- Top and control header of a bench instrument that gets splashed. 200 needed a year.
- Datum: the column's front face, mid-width, heights from the base's top.
- Side walls: inner faces 607 apart, joined to the hood's ends.
- The front wall ends in a ledge with its top at 301, reaching 22 forward.
- Beakers are lifted past the header: stay within 30 in front of the column.
- The rear panel's outer face is 130 behind the datum and its top edge at 384. It is slid up into place, and spills must not run in behind it.
- The header carries a keypad film of 602 × 88 on a flat face, tilted 5° back for reading.
- Behind the film, measured from mid-width and up the face: panes 44 × 23 at x = 59, 147.5 and 242, height 58.5; nine keys at 21 pitch about the same x, height 27, each needing an 18 mm opening; lamp panes 8 across at (103, 67) and (283, 67); a circuit board held at the three x, heights 12 and 76.

A single sheet can be header, roof and drip edge, so the hood is 1.5 mm steel, laser-cut with all its openings and bent three times. It is welded between the sides and powder coated with them.

The header face is 97.5 mm high. After the bend radii about 91 mm stays flat, enough for the 88 mm film. Its lower edge stands 29 mm forward, inside the beakers' limit, and the floor turns back from there over the wall's ledge.

The roof falls 2° to the rear, so spills run away from the operator. It ends in a lip that hangs 8 mm below the panel's top edge, 1.3 mm behind the panel, which leaves room to slide the panel up.

Pane openings are 0.4 mm larger than the panes. The 18 mm key openings leave webs of 3 mm between them. Six 4.2 mm holes take pressed-in standoffs for the board, so no screw heads lie under the film.

CAD program (CadQuery, mm):

```python
"""Hood. y = 0 is the column's front face; z = 0 is the bench, 28 below the base's top."""

import math
import cadquery as cq

RIGHT = (1, 0, 0)
STANDOFF_HOLE = 4.2
THIN = 1.5
EDGE_BREAK = 0.3  # the housing's blanks are deburred with a brush on both faces before they are bent and coated
WIDTH = 610
COLUMN_D = 128.5
INNER_W = WIDTH - 2 * THIN
HEADER_Z, OVERHANG, HEADER_H, HEADER_LEAN, TOP_FALL = 329, 29, 97.5, 5, 2
PEAK_Y = -OVERHANG + HEADER_H * math.sin(math.radians(HEADER_LEAN))
PEAK_Z = HEADER_Z + HEADER_H * math.cos(math.radians(HEADER_LEAN))
LIP_Z = 404
TUCK_PLAY = 1.3
EAVES_Y = COLUMN_D + 2 * THIN + TUCK_PLAY
EAVES_Z = PEAK_Z - (EAVES_Y - PEAK_Y) * math.tan(math.radians(TOP_FALL))
HEADER = cq.Plane(
    origin=(0, -OVERHANG, HEADER_Z),
    xDir=RIGHT,
    normal=(0, -math.cos(math.radians(HEADER_LEAN)), math.sin(math.radians(HEADER_LEAN))),
)
DISPLAY_X, DISPLAY_V = (59, 147.5, 242), 58.5
DISPLAYS = [(x, DISPLAY_V) for x in DISPLAY_X]
PANE = (44, 23)
KEY_PITCH = 21
KEY_V = 27
KEY_OPENING = 18
KEYS = [(x + k * KEY_PITCH, KEY_V) for x in DISPLAY_X for k in (-1, 0, 1)]
LAMPS = [(103, 67), (283, 67)]
LAMP_PANE, PANE_PLAY = 8, 0.4  # the panes are bonded behind the film's openings and seal them
DISPLAY_POSTS = [(x, v) for x in DISPLAY_X for v in (12, 76)]


def strip(points, t):
    """Section of bent sheet: the points run along one face, with the metal on their left."""
    face = [cq.Vector(*p) for p in points]
    runs = [(b - a).normalized() for a, b in zip(face, face[1:])]
    normals = [cq.Vector(-d.y, d.x) for d in runs]
    corners = list(zip([normals[0], *normals], [*normals, normals[-1]]))
    other = [p + (m + n) * (t / (1 + m.dot(n))) for p, (m, n) in zip(face, corners)]
    outline = [p.toTuple() for p in [*face, *other[::-1], face[0]]]
    section = cq.Sketch().polygon(outline)
    for p, q, (m, n) in list(zip(face, other, corners))[1:-1]:
        outer, inner = (p, q) if m.cross(n).z > 0 else (q, p)
        for corner, radius in ((outer, 2 * t), (inner, t)):
            nearest = cq.selectors.NearestToPointSelector(corner.toTuple())
            section = section.reset().vertices(nearest).fillet(radius)
    return section.reset()


def is_cut_edge(edge):
    """The square edges that the laser leaves on both faces of a sheet, without those of its round holes."""
    if edge.IsClosed() or round(edge.Length(), 2) <= THIN:
        return False
    if edge.Length() < INNER_W - 0.01 or edge.geomType() != "LINE":
        return True
    # of the lines across the full width, only those at the sheet's two ends are not bend lines
    center = edge.Center()
    return abs(center.z - LIP_Z) < 0.01 or abs(center.y - THIN) < 0.01


brushed = True

section = strip([(EAVES_Y, LIP_Z), (EAVES_Y, EAVES_Z), (PEAK_Y, PEAK_Z), (-OVERHANG, HEADER_Z), (THIN, HEADER_Z)], THIN)
hood = cq.Workplane("YZ").placeSketch(section).extrude(INNER_W / 2, both=True)

panes = (
    cq.Sketch()
    .push(DISPLAYS)
    .rect(PANE[0] + PANE_PLAY, PANE[1] + PANE_PLAY)
    .reset()
    .vertices()
    .fillet(1)
    .reset()
)
hood = hood.cut(cq.Workplane(HEADER).placeSketch(panes).extrude(-THIN))
for places, d in ((KEYS, KEY_OPENING), (LAMPS, LAMP_PANE + PANE_PLAY), (DISPLAY_POSTS, STANDOFF_HOLE)):
    hood = hood.cut(cq.Workplane(HEADER).pushPoints(places).circle(d / 2).extrude(-THIN))

if brushed:
    hood = hood.edges().filter(is_cut_edge).chamfer(EDGE_BREAK)

result = hood
```
